A brick gripper's two jaws slide under a pair of parallel arms; design one arm, 120 a year. Measured from the middle of its length, cross members 100 mm wide rest on top at 212 mm each way, and a 50 mm wide, 1,170 mm long guide seat runs underneath, with M6 threads to be tapped right through it every 60 mm from 130 to 550 mm each way. The jaws' outer edges travel to 630 mm, and stop plates on the arm's ends must stand 10 mm beyond them. Clamping bends the arm upright with 1.6 kN m. In a fault, 15.7 kN acts along the arm on a bracket at mid-length, 117.5 mm out from its centreline. Cable clips with M4 screws sit on the inner side at 110 mm each way. The air is full of clay dust.

The load is bending both ways plus a sideways fault couple, so a closed section suits it. I use S355 rectangular tube, 80 mm high, 60 mm wide and 4 mm thick, sawn to 1,280 mm so that its ends stand 640 mm from the middle.

Clamping gives 1.6 kN m / 22.5 cm³ = 71 MPa. The fault couple is 15.7 × 0.1175 = 1.85 kN m. Half goes each way along the arm, which adds 0.92 kN m / 19.1 cm³ = 48 MPa. Added up, they stay well under the 355 MPa yield.

At 60 mm wide, the tube has its side walls close to the guide seat's edges, so the seat's pull goes almost straight into them.

Sixteen 8 mm holes in the underside let the taps for the M6 threads run out. Two M4 threads in the inner wall take the cable clips, and they vent the tube while it is welded shut.

The part in FreeCAD (millimetres):

```python
"""Arm. Its length runs along Z from the middle; its top looks to +Y and its inner side to +X."""

import FreeCAD as App
import Part
from FreeCAD import Vector

GUIDE_Y = 340
GUIDE_HOLES = 8
GUIDE_PITCH = 60
GUIDE_HOLE_Y = [GUIDE_PITCH * (k - (GUIDE_HOLES - 1) / 2) for k in range(GUIDE_HOLES)]
SEAT_HOLES = [s * GUIDE_Y + y for s in (-1, 1) for y in GUIDE_HOLE_Y]
ARM_L = 1280
ARM_W = 60
ARM_H = 80
TUBE_WALL, TUBE_R, VENT_D = 4, 6, 8
LEAD_CLIP_Y = 110


def rounded_bar(width, height, radius):
    bar = Part.makeBox(width, height, ARM_L, Vector(-width / 2, -height / 2, -ARM_L / 2))
    return bar.makeFillet(radius, [e for e in bar.Edges if e.BoundBox.ZLength > ARM_L / 2])


arm = rounded_bar(ARM_W, ARM_H, TUBE_R).cut(
    rounded_bar(ARM_W - 2 * TUBE_WALL, ARM_H - 2 * TUBE_WALL, TUBE_R - TUBE_WALL)
)

# in the underside, run-outs for the guide seat's taps
holes = [Part.makeCylinder(VENT_D / 2, ARM_H, Vector(0, 0, y), Vector(0, -1, 0)) for y in SEAT_HOLES]
# in the inner side, M4 for the lead clips and as weld vents
holes += [Part.makeCylinder(4 / 2, ARM_W, Vector(0, 0, s * LEAD_CLIP_Y), Vector(1, 0, 0)) for s in (-1, 1)]

result = arm.cut(holes)
Part.show(result)
```
